The legs of a trolley's lifting frame are flat steel plates with a threaded boss that would catch sheets and fingers, and the right-hand ones need a cover. From the boss's axis, the leg has a round foot of 24 mm radius, one upright edge at -24 mm and one sloping out to +120 mm at a height of 230 mm, where a frame tube crosses and stands 25 mm proud of the leg. The boss is 20 mm across and 16 mm proud. A decorative plate lies on the cover and holds it by two 8 mm pegs, at (8, 135) and (30, 195), that pass through the leg and take push-on washers behind it. Expect knocks and disinfectant; 4,000 a year.

The cover is a shallow ABS dish, open toward the leg. It follows the leg's outline, so no steel edge is left outside it except at its two top corners, and stops 0.5 mm under the frame tube. Those corners are rounded to 5 mm, which bares up to 4 mm of the leg just under the tube.

Its depth comes from the boss: 16 mm, plus 0.5 mm of air, plus a 2.5 mm wall makes 19 mm. That leaves it 6 mm behind the frame tube's face, which takes most knocks first.

At 4,000 a year an injection mould is justified. The wall is 2.5 mm throughout so that it cools evenly, the sides have 2° of draft, and the outer rim is rounded to 4 mm for wiping. Two 9 mm holes let the pegs through with play. The pegs and their washers clamp the cover, so it needs no screws or clips of its own.

The model, in FreeCAD:

```python
"""Leg cover right."""

import FreeCAD as App
import Part
from FreeCAD import Vector
from math import asin, atan2, cos, degrees, hypot, radians, sin, tan


def bearing(a, b):
    return degrees(atan2(b[1] - a[1], b[0] - a[0]))


PIVOT_Z = 397
LEG_PIN = (-235, 83)
LEG_R = 24
LEG_TOP = 120
LEG_COVER = 19
MOULD_WALL = 2.5
LEG_PEGS = [(8, 135), (30, 195)]
FRAME_Z = 710

LEG_HIGH = FRAME_Z - PIVOT_Z - LEG_PIN[1]


def leg_outline(top):
    """The rounded corners, counterclockwise: centre, radius, start and end angle."""
    slope = bearing((0, 0), (LEG_TOP, LEG_HIGH)) + degrees(asin(LEG_R / hypot(LEG_TOP, LEG_HIGH)))
    right = LEG_TOP + (top - LEG_HIGH) / tan(radians(slope))
    return [
        (Vector(0, 0, 0), LEG_R, 180, 270 + slope),
        (Vector(right - 5 / tan(radians(slope) / 2), top - 5, 0), 5, slope - 90, 90),
        (Vector(-LEG_R + 5, top - 5, 0), 5, 90, 180),
    ]


def inset(outline, distance):
    return [(centre, r - distance, start, end) for centre, r, start, end in outline]


def rim_point(centre, r, angle, z=0):
    return centre + Vector(r * cos(radians(angle)), r * sin(radians(angle)), z)


def form(outline, high, edge):
    """A drafted block with a rounded top edge."""
    up = Vector(0, 0, 1)
    lean = high * tan(radians(2))
    depth = min(r for _, r, _, _ in outline)
    parts = []
    for i, (centre, r, start, end) in enumerate(outline):
        # conical corner
        corner = Part.makeCone(r, r - lean, high, centre, up, end - start)
        corner.rotate(centre, up, start)
        parts.append(corner)

        # straight side up to the next corner
        next_centre, next_r, next_start, _ = outline[(i + 1) % len(outline)]
        profile = [
            rim_point(centre, r - depth, end),
            rim_point(centre, r, end),
            rim_point(centre, r - lean, end, high),
            rim_point(centre, r - depth, end, high),
        ]
        along = rim_point(next_centre, next_r, next_start) - rim_point(centre, r, end)
        parts.append(Part.Face(Part.makePolygon(profile + profile[:1])).extrude(along))

    # core between the sides
    points = []
    for centre, r, start, end in outline:
        if r > depth:
            points += [rim_point(centre, r - depth, start), centre, rim_point(centre, r - depth, end)]
        else:
            points.append(centre)
    core = Part.Face(Part.makePolygon(points + points[:1])).extrude(Vector(0, 0, high))

    block = core.multiFuse(parts).removeSplitter().Solids[0]
    top_edges = [e for e in block.Edges if e.BoundBox.ZMin > high - 0.01]
    return block.makeFillet(edge, top_edges)


def dish(outline, high, edge):
    """A moulded shell that stands on z = 0 with its open side down."""
    inner = inset(outline, MOULD_WALL)
    return form(outline, high, edge).cut(form(inner, high - MOULD_WALL, edge - MOULD_WALL))


pegs = [Part.makeCylinder(4.5, LEG_COVER, Vector(x, y, 0)) for x, y in LEG_PEGS]
cover = dish(leg_outline(LEG_HIGH - 0.5), LEG_COVER, 4).cut(pegs)

result = cover
Part.show(result)
```
